- Connects one end of an AAA cell to the circuit board of a toy's remote. One of the two touches the cell's plus pole directly. The other carries a soldered coil spring, 5.5 mm outside and 4.5 mm inside.
- Datum: the cell's axis, heights upward from it.
- Slot in the plastic end wall: 8.4 mm wide, 0.5 mm deep, open at the bottom, closed at +5.2. Above that a passage 6.4 mm wide goes on to the board.
- The battery door's inner face lies at -5.18.
- Board: from +8.8 to +10.0, with a round hole of 2.55 mm in line with the slot. The joint is soldered on top.
- About 6 N from the cell, 20 mA.
- It must stay in place with the door open, and resist damp hands.
- 200,000 a year.

The contact has to hold itself in a plastic slot and reach the board without a wire. A flat stamping does both: mild steel strip 0.3 mm thick, nickel plated against corrosion and for soldering.

The plate is 8 mm wide and pushed in from below. A barb on each edge stands out 0.4 mm, about 0.2 mm more than the slot allows. It slopes upward and is steep below, so it slides in and bites when pulled back. The foot ends 0.1 mm above the door.

A round pip is pressed out 0.6 mm toward the cell, to meet the plus pole. On the sprung contact the same pip, 3.8 mm at its base, centres the spring, so one tool makes both.

A tag 2.4 mm wide rises to +13, through the board's round hole and 3 mm past it for the solder. It has a 1.2 mm hole near its end.

The part in OpenSCAD (millimetres):

```openscad
// AAA contact, lying flat: y is the height from the cell's axis, and z points to the cell from the plate's back at z = 0.

$fn = 96;
eps = 0.01;

DOOR_T = 1.4;
STRIP_T = 0.3;
CONTACT_W = 8;
CONTACT_UP = 5.2;
TAG_W = 2.4;
TAG_UP = 13;
TAG_HOLE_UP = 11.6;
TAG_HOLE_D = 1.2;
PIP_D = 2.6;
PIP_H = 0.6;
BARB_H = 0.4;
BARB_L = 1.8;

cell_d = 10.3;
axis = DOOR_T + cell_d / 2 + 0.03;

edge = CONTACT_W / 2;
foot = DOOR_T + 0.1 - axis;

// Corners and their radii, anticlockwise. A barb on each edge bites into the slot, and the door closes under the foot.
half = [
    [edge, foot, 0.5],
    [edge, 0, 0.15],
    [edge + BARB_H, 0.1, 0.15],
    [edge, BARB_L, 0.5],
    [edge, CONTACT_UP, 0.3],
    [TAG_W / 2, CONTACT_UP, 0.3],
    [TAG_W / 2, TAG_UP, 0.8]
];
corners = concat(half, [for (i = [len(half) - 1 : -1 : 0]) [-half[i][0], half[i][1], half[i][2]]]);

function xy(c) = [c[0], c[1]];
function unit(v) = v / norm(v);

// Points of the arc of radius r that rounds corner p between its neighbours a and b.
function arc(a, p, b, r) =
    let (
        u = unit(a - p),
        v = unit(b - p),
        half_angle = acos(u * v) / 2,
        centre = p + unit(u + v) * r / sin(half_angle),
        from = p + u * r / tan(half_angle) - centre,
        start = atan2(from[1], from[0]),
        sweep = sign(cross(p - a, b - p)) * (180 - 2 * half_angle),
        steps = ceil($fn * abs(sweep) / 360)
    )
    [for (i = [0 : steps]) centre + r * [cos(start + sweep * i / steps), sin(start + sweep * i / steps)]];

module rounded_polygon(corners) {
    n = len(corners);
    polygon([
        for (i = [0 : n - 1])
            each arc(xy(corners[(i + n - 1) % n]), xy(corners[i]), xy(corners[(i + 1) % n]), corners[i][2])
    ]);
}

// A contact's embossed pip; down lowers it by the strip's thickness to give its hollow.
module pip(down) {
    translate([0, 0, STRIP_T - down - eps])
        cylinder(h = PIP_H + eps, r1 = PIP_D / 2 + PIP_H + eps, r2 = PIP_D / 2);
}

difference() {
    union() {
        linear_extrude(STRIP_T)
            difference() {
                rounded_polygon(corners);
                translate([0, TAG_HOLE_UP])
                    circle(d = TAG_HOLE_D);
            }
        pip(0);
    }
    pip(STRIP_T);
}
```
